Six of these carry the torso of a 50 kg indoor robot above its base, so 600 are needed a year.

- Below: a 3 mm plate, its top taken as z = 0, with one 6.6 mm hole for an M6 screw from underneath that reaches 13 mm in.
- Above: a 6 mm plate, underside at z = 58, with the same hole on the same axis and an M6 screw from on top that reaches 14 mm in.
- Load on the worst one: 400 N in push or pull (the torso's weight, a person leaning on the screen, and a wheel spring below), with about 20 N sideways.
- Room: a cover's edge passes 10 mm from the axis.
- The plates must stay parallel.

A plain post does this: 16 mm round 6061 bar, sawn a little long, faced square at both ends to 58 mm and tapped M6 in each. Sheet brackets would need bends held to the same height to keep the plates parallel. With bar, only the length between two square ends matters, and a lathe gives both; a saw cut alone would tilt the plates.

The load doesn't set the diameter. Round a 6 mm thread some 173 mm² of metal remain, so 400 N gives 2.3 MPa. What counts is the end face. At 16 mm it leaves a 4.7 mm wide ring round the 6.6 mm hole to seat on the thin lower plate, and it stays 2 mm clear of the cover's edge.

Each thread is 18 mm deep, so screws that reach 13 and 14 mm cannot bottom before they clamp. The tapping holes go 3 mm deeper and still leave 16 mm solid in the middle. Both ends are alike, so the post cannot be fitted upside down.

The part in CadQuery (millimetres):

```python
"""Riser."""

import cadquery as cq

WALL = 3  # formed ABS covers
PITCH = {2: 0.4, 2.5: 0.45, 3: 0.5, 4: 0.7, 5: 0.8, 6: 1, 8: 1.25}
BELT_Z1 = 229
COLLAR_Z0 = 284
UPPER_TOP = BELT_Z1 - WALL
POST_D = 16


def tapped(body, end, d, depth):
    """A blind thread, with its tapping hole three pitches deeper."""
    return (
        body.faces(end)
        .workplane()
        .cboreHole(d - PITCH[d], d, depth, depth + 3 * PITCH[d])
    )


def pillar(d, length, screw):
    """A round bar, tapped at both ends."""
    bar = cq.Workplane("XY").circle(d / 2).extrude(length)
    bar = tapped(bar, "<Z", screw, 3 * screw)
    return tapped(bar, ">Z", screw, 3 * screw)


RISER_L = COLLAR_Z0 - UPPER_TOP


def make_riser():
    return pillar(POST_D, RISER_L, 6)


result = make_riser()
```
